- Anchors and seals the encoder lead where it leaves a servo motor's rear cover; someone will pull and twist it.
- Datum: the cover's seat, at the middle of the lead's 6.5 mm hole; z outward along the lead, x across the motor.
- Lead: 6 mm, with a hexagon ferrule crimped on, 8 across flats and 2.5 long.
- Under the ferrule, a rubber bush 8 × 6, 4.8 long, to be squeezed to 4.0 between ferrule and seat.
- M2.5 threads at x ±9.5, 3.7 deep; screws 10 long with captive collars, 5 mm across and 1.5 thick.
- A cap stands in front, 5.8 from the datum. To the sides the seat is flat as far as x ±17, then rounds off into the flutes in the body's corners.
- Splashes, IP55.
- 50,000 a year.

The ferrule needs a hexagon pocket, which is awkward to machine but free in a die. Zinc fills small sections well and comes out to size, so nothing is cut afterwards.

The pocket is 6.5 mm deep: 4.0 for the squeezed bush and 2.5 for the ferrule. Its flats stop the twist. Above it the hole narrows to about 6.5 mm, a lip that the lead passes and the 8 mm ferrule cannot, so the pull goes into the clamp. From there the hole opens to 7.4 mm at the top, to let the lead bend. Its rim has a radius of 0.3 mm, since a bent lead would chafe on a bare corner. The flat between hole and bevel is 0.3 mm wide and just leaves room for that: the radius takes 0.25 mm of it.

The block is 24 × 10.5 × 9 mm and clears the cap in front by about 0.5 mm; its upper front edge is bevelled. The screws stand on ledges 5.6 mm high, in pockets open to the ends. With the 1.5 mm collar, a 10 mm screw reaches 2.9 mm into its thread, short of the bottom.

The model, in OpenSCAD:

```openscad
// Lead clamp.

$fn = 96;
eps = 0.01;

DRAFT = 1.5;
CORE_DRAFT = 3;
CLEAR = 2.9;  // M2.5
CLAMP = [24, 10.5, 9];
CLAMP_R = 2;
CLAMP_EDGE_R = 0.6;
CLAMP_HOLE = 7.4;
CLAMP_BEVEL = 1;
CLAMP_SCREW = 9.5;
CLAMP_LEDGE = 5.6;
CLAMP_POCKET = 5.8;
CLAMP_BUSH_H = 4;
CLAMP_HOLE_DRAFT = 10;
CLAMP_RIM_R = 0.3;
CLAMP_CORE_DRAFT = 2.3;
FERRULE_AF = 8;
FERRULE_L = 2.5;
FERRULE_PLAY = 0.1;
FERRULE_CORNER_R = 0.6;

function slope(length, angle) = length * tan(angle);

function arc(centre, r, from, to, steps = 24) =
    [for (i = [0 : steps])
        let (a = from + (to - from) * i / steps)
        centre + r * [cos(a), sin(a)]];

// A round core of radius r at z = 0, its wall leaning inward by angle.
module drafted(r, depth, angle) {
    translate([0, 0, -eps])
        cylinder(h = depth + eps, r1 = r + slope(eps, angle), r2 = r - slope(depth, angle));
}

module corner_post() {
    z = CLAMP[2] - CLAMP_EDGE_R;
    x = CLAMP_R - slope(z, DRAFT) - CLAMP_EDGE_R / cos(DRAFT);
    rotate_extrude()
        polygon(concat(
            [[0, 0], [CLAMP_R, 0]],
            arc([x, z], CLAMP_EDGE_R, DRAFT, 90),
            [[0, CLAMP[2]]]
        ));
}

module body() {
    difference() {
        hull()
            for (x = [-1, 1], y = [-1, 1])
                translate([x * (CLAMP[0] / 2 - CLAMP_R), y * (CLAMP[1] / 2 - CLAMP_R), 0])
                    corner_post();
        translate([0, slope(CLAMP[2], DRAFT) + CLAMP_BEVEL - CLAMP[1] / 2, CLAMP[2]])
            rotate([45, 0, 0])
                translate([-CLAMP[0], -5, 0])
                    cube([2 * CLAMP[0], 10, 5]);
    }
}

module screw_pocket() {
    translate([0, 0, CLAMP[2]])
        mirror([0, 0, 1])
            hull()
                for (x = [0, 6])
                    translate([CLAMP_SCREW + x, 0, 0])
                        drafted(CLAMP_POCKET / 2, CLAMP[2] - CLAMP_LEDGE, CORE_DRAFT);
}

// a bent lead bears on this rim
module lead_hole() {
    r = CLAMP_HOLE / 2;
    z = CLAMP[2] - CLAMP_RIM_R;
    x = r - slope(CLAMP_RIM_R, CLAMP_HOLE_DRAFT) + CLAMP_RIM_R / cos(CLAMP_HOLE_DRAFT);
    rotate_extrude()
        polygon(concat(
            [[0, CLAMP[2] / 2], [r - slope(CLAMP[2] / 2, CLAMP_HOLE_DRAFT), CLAMP[2] / 2]],
            arc([x, z], CLAMP_RIM_R, 180 - CLAMP_HOLE_DRAFT, 90),
            [[x, CLAMP[2] + eps], [0, CLAMP[2] + eps]]
        ));
}

// for the ferrule, which squeezes the bush onto the cover and the lead
module clamp_pocket() {
    depth = CLAMP_BUSH_H + FERRULE_L;
    across = FERRULE_AF + FERRULE_PLAY + 2 * slope(depth, CLAMP_CORE_DRAFT);
    hull()
        for (a = [0 : 60 : 300])
            rotate([0, 0, a])
                translate([(across / 2 - FERRULE_CORNER_R) / cos(30), 0, 0])
                    drafted(FERRULE_CORNER_R, depth, CLAMP_CORE_DRAFT);
}

difference() {
    body();
    for (side = [0, 180])
        rotate([0, 0, side]) {
            screw_pocket();
            translate([CLAMP_SCREW, 0, 0])
                drafted((CLEAR + 0.3) / 2, CLAMP_LEDGE + eps, 2.5);
        }
    lead_hole();
    clamp_pocket();
}
```
